- Closes the underside of a small servo for radio-controlled models and supports its circuit board.
- Datum: the servo's flat base, z = 0, and the centre of its outline; mm.
- The body above measures 19.7 x 40.2 at its rim, z = 2.7, with an opening of 17.5 x 38.0. The rims stay 0.1 apart. Its corner posts end at z = 4.0.
- A 0.6 mm rubber cord runs round the seam and is located from inside.
- Four 2 mm screws at (±7.3, ±17.5) enter from below. Their heads are 3.8 across and 1.66 high and mustn't stand out; each has an O-ring 2 x 0.5.
- The board, 17.1 wide, has its underside at z = 3.2 and needs 2 mm below it for components.
- Dust, splashes, -20 to 60 °C, 1 m drop.
- Make 50,000 a year.

Within 4 mm of height this part must hide screw heads, clear components and locate the seam, so each level does one job. It is injection moulded in PBT-GF30.

The floor is 1 mm thick. Above it a tray 2.2 mm deep takes the board's components, and a narrow ledge at z = 3.2 carries the board's edge.

A spigot with 0.05 mm of play a side enters the body and keeps the rubber cord in place. Only the corner posts rise to z = 4.0, where they meet the body's posts. They take the screws' force, so the cord isn't crushed by tightening.

Each head sits in a pocket 4 mm across and 1.8 mm deep, 0.14 mm inside the base. A smaller step above it leaves the O-ring 0.4 mm, a 20% squeeze, and over that 1.8 mm of solid plastic remains where the post stands, but only 1.0 mm toward the corner, where the post is cut down to z = 3.2, and 0.4 mm under the cord, where the step reaches up to 0.2 mm out past the spigot. The pockets open downward and the tray upward, so the mould needs no slides.

The model, in CadQuery:

```python
"""Bottom cover."""

from math import radians, tan
import cadquery as cq

WIDTH, LENGTH, CORNER = 20, 40.5, 1.5  # at the upper seam; the case narrows from there to its base
WALL = 1.1
DRAFT, COVER_DRAFT = 0.5, 2
SEAM_GAP = 0.1  # the rims stay this far apart; the corner posts take the screws' force
SEAM_BREAK = 0.15
SPIGOT_PLAY = 0.05  # a side
LEDGE_WIDTH = 0.7
ROOT_R = 0.35  # inside corners of the mouldings
FLOOR, LOWER_SEAM, LEDGE, COVER_TOP = 1, 2.6, 3.2, 4
UPPER_SEAM = 22.1
EDGE_BLEND = 0.25
SCREW_X, SCREW_Y = 7.3, 17.5
SCREW_CLEAR = 2.15
HEAD_POCKET_D, HEAD_POCKET = 4, 1.8
SCREW_RING_D = 3.2
SCREW_RING_ROOM = 0.4
POST_R, POST_OPEN = 2, 0.8
SCREW_PLACES = [(sx * SCREW_X, sy * SCREW_Y) for sy in (-1, 1) for sx in (-1, 1)]


def level(z):
    return cq.Workplane("XY", origin=(0, 0, z))


def spread(height):
    """How far a drafted wall leans over that height."""
    return height * tan(radians(DRAFT))


WAIST = UPPER_SEAM - SEAM_BREAK  # where the middle case is widest
FOOT = spread(WAIST - LOWER_SEAM - SEAM_GAP)  # the case is this much smaller a side at the lower seam


def case_outline(inset=0.0, corner=None):
    return (
        cq.Sketch()
        .rect(WIDTH - 2 * inset, LENGTH - 2 * inset)
        .vertices()
        .fillet(corner or CORNER - inset)
        .reset()
    )


def inner_outline(inset):
    return case_outline(WALL + inset, CORNER / 2 - 0.15)


def post_centres(radius):
    return [(x + radius * x / abs(x), y + radius * y / abs(y)) for x, y in SCREW_PLACES]


def corner_posts(radius):
    """Rounded squares that reach from the screws out into the corners."""
    return (
        level(LEDGE)
        .pushPoints(post_centres(radius))
        .rect(4 * radius, 4 * radius)
        .extrude(COVER_TOP - LEDGE)
        .edges("|Z")
        .fillet(radius)
    )


def room_outline(inset, post_r):
    """What the walls and the four corner posts leave free."""
    half_x, half_y = WIDTH / 2 - inset, LENGTH / 2 - inset
    return (
        cq.Sketch()
        .rect(2 * half_x, 2 * half_y)
        .push(post_centres(post_r))
        .rect(4 * post_r, 4 * post_r, mode="s")
        .reset()
        .vertices("not (>X or <X or >Y or <Y)")
        .fillet(post_r)
        .reset()
        .vertices(">X or <X or >Y or <Y")
        .fillet(0.5)
        .reset()
    )


cover = (
    level(LOWER_SEAM)
    .placeSketch(case_outline(FOOT))
    .extrude(-LOWER_SEAM, taper=COVER_DRAFT)
    .faces("<Z")
    .edges()
    .fillet(EDGE_BLEND)
)

spigot = (
    level(LOWER_SEAM)
    .placeSketch(inner_outline(FOOT + SPIGOT_PLAY))
    .extrude(COVER_TOP - LOWER_SEAM)
    .faces(">Z")
    .edges()
    .chamfer(0.2)
)
cover = cover.union(spigot)

# between the corner posts it is cut down to a ledge for the board
around_posts = (
    level(LEDGE)
    .rect(WIDTH, LENGTH)
    .extrude(COVER_TOP - LEDGE)
    .cut(corner_posts(POST_R))
    .union(corner_posts(POST_OPEN))  # each post is open toward its corner, where the screw would leave a feather edge
)
cover = cover.cut(around_posts)

tray = (
    level(LEDGE)
    .placeSketch(room_outline(FOOT + WALL + LEDGE_WIDTH, HEAD_POCKET_D / 2 + 0.8))  # room for the board's parts
    .extrude(FLOOR - LEDGE, taper=2 * DRAFT)
    .faces("<Z")
    .edges()
    .fillet(ROOT_R)
)
cover = cover.cut(tray)

# pockets for the screw heads and their rings
for diameter, depth in (
    (HEAD_POCKET_D, HEAD_POCKET),
    (SCREW_RING_D, HEAD_POCKET + SCREW_RING_ROOM),
    (SCREW_CLEAR, COVER_TOP),
):
    cover = cover.cut(level(0).pushPoints(SCREW_PLACES).circle(diameter / 2).extrude(depth))

result = cover
```
